The lid of a vacuum tank is a thin painted plastic shell. It needs a stiffener inside, which also gives the hinges something to hold.

Measure from the hinge pin line, towards the front, and from the centre line.
- The lid's inside is flat from 8.7 to 320 mm and 240 mm to each side.
- Two hinges sit 150 mm from the centre, each with two M4 screws 24 mm apart, 16 mm from the pin line. The screws come from outside, and nobody can reach a loose nut.
- A foam seal is glued underneath: its outside runs from 31 to 227 mm and 205 mm to each side, its inside from 44 to 214 mm and 192 mm to each side.

Up to 12 kPa of vacuum pulls on everything within the seal. The underside faces damp air and dirty spray. One per machine, 300 a year.

Vacuum over the hatch is the load that sizes this plate. Taken as a strip spanning 183 mm between the seal's long sides, 3 mm of 5052 aluminium sees 34 MPa and sags 1.1 mm. At 2 mm it would sag nearly 4 mm, and the plastic shell alone far more.

It is a flat rectangle, 420 × 233 mm, laser-cut and anodised against damp and spray. No bends are needed, since it is bonded flat to the lid and the two work together. It reaches 5 mm beyond the foam at the sides, so the seal lies fully on metal.

At the rear it runs to 9 mm from the pin line, just inside the lid's flat, in order to pass under the hinge screws. Four 5.4 mm holes, reamed after cutting, take M4 clinch nuts. These are pressed in from below, so the screws need no second hand, and the hinges pull on metal rather than on the shell.

The model, in CadQuery:

```python
"""Lid liner. Spans the hatch against the vacuum and backs the hinges.

The hinge pin line runs over y = 382, the front lies toward -y, and x = 0 is the centre line.
The underside, which takes the seal and the nuts, is z = 0.
"""

import cadquery as cq

SIDES = (1, -1)


def twins(*spots):
    return [(s * u, v) for u, v in spots for s in SIDES]


HINGE_NUT_HOLE = 5.4
LIGHT = 3
HINGE_X = 150
HINGE_V = 382
HINGE_HOLES = (12, 16)
LID_LINER = (-210, 210, 140, 373, 12)


def hinge_holes(side):
    return [(s * HINGE_X + u, HINGE_V + side * v) for s in SIDES for u, v in twins(HINGE_HOLES)]


u0, u1, v0, v1, r = LID_LINER
side = -1

plate = (
    cq.Workplane("XY")
    .moveTo((u0 + u1) / 2, (v0 + v1) / 2)
    .rect(u1 - u0, v1 - v0)
    .extrude(LIGHT)
    .edges("|Z")
    .fillet(r)
    .faces(">Z")
    .workplane(origin=(0, 0, 0))
    .pushPoints(hinge_holes(side))
    .hole(HINGE_NUT_HOLE)
)

result = plate
```
